- Job: one of four columns that carry the deck of a delivery robot, with cabinet and payload, above its chassis plate.
- Datum: the chassis plate's top face, on the column's axis.
- Below: chassis plate, 5 mm thick, with a 6.6 mm hole on the axis.
- Above: deck, 4 mm thick, underside at 199 mm, with a 6.6 mm hole on the axis.
- Room: at the foot, a neighbouring bracket's edge lies 10 mm from the axis.
- Load on each: 110 N down, up to 200 N more when someone pushes at the robot's top, and 27 N sideways at the deck.
- Indoors, with damp from floor cleaning.
- 12,000 a year.

The loads are small, so what counts is that all four columns are equally long and stand square. I turn them from 18 mm free-cutting steel bar and face both ends to a length of 199 mm. The diameter leaves 1 mm to the bracket at the foot and gives the plates a broad face to be clamped against.

Sideways, 27 N × 199 / 2 makes 2.7 N m, and on a section modulus of 573 mm³ that is only 5 MPa.

Each end has an M6 thread for a screw through the plate's 6.6 mm hole. It is 15 mm deep in a 19 mm tapping hole, so that the tap has room to run out. Both ends are alike and the post can't be fitted upside down. The edges have 0.5 mm chamfers, and zinc plating protects the steel from damp.

The model, in FreeCAD:

```python
"""Post."""

import FreeCAD as App
import Part
from FreeCAD import Vector

COLLAR_Z0 = 234
CHASSIS_Z = 30
CHASSIS_T = 5
CHASSIS_TOP = CHASSIS_Z + CHASSIS_T
POST_D = 18
POST_THREAD = 15
POST_DRILL = 19
DECK_Z = COLLAR_Z0
POST_L = DECK_Z - CHASSIS_TOP
UP = Vector(0, 0, 1)
DOWN = Vector(0, 0, -1)


def drill(shape, places, d, depth):
    for point, out in places:
        shape = shape.cut(Part.makeCylinder(d / 2, depth, point, -out))
    return shape


post = Part.makeCylinder(POST_D / 2, POST_L)
post = post.makeChamfer(0.5, [e for e in post.Edges if isinstance(e.Curve, Part.Circle)])
ends = [(Vector(0, 0, POST_L), UP), (Vector(0, 0, 0), DOWN)]
post = drill(post, ends, 6, POST_THREAD)
post = drill(post, ends, 5, POST_DRILL)

result = post
Part.show(result)
```
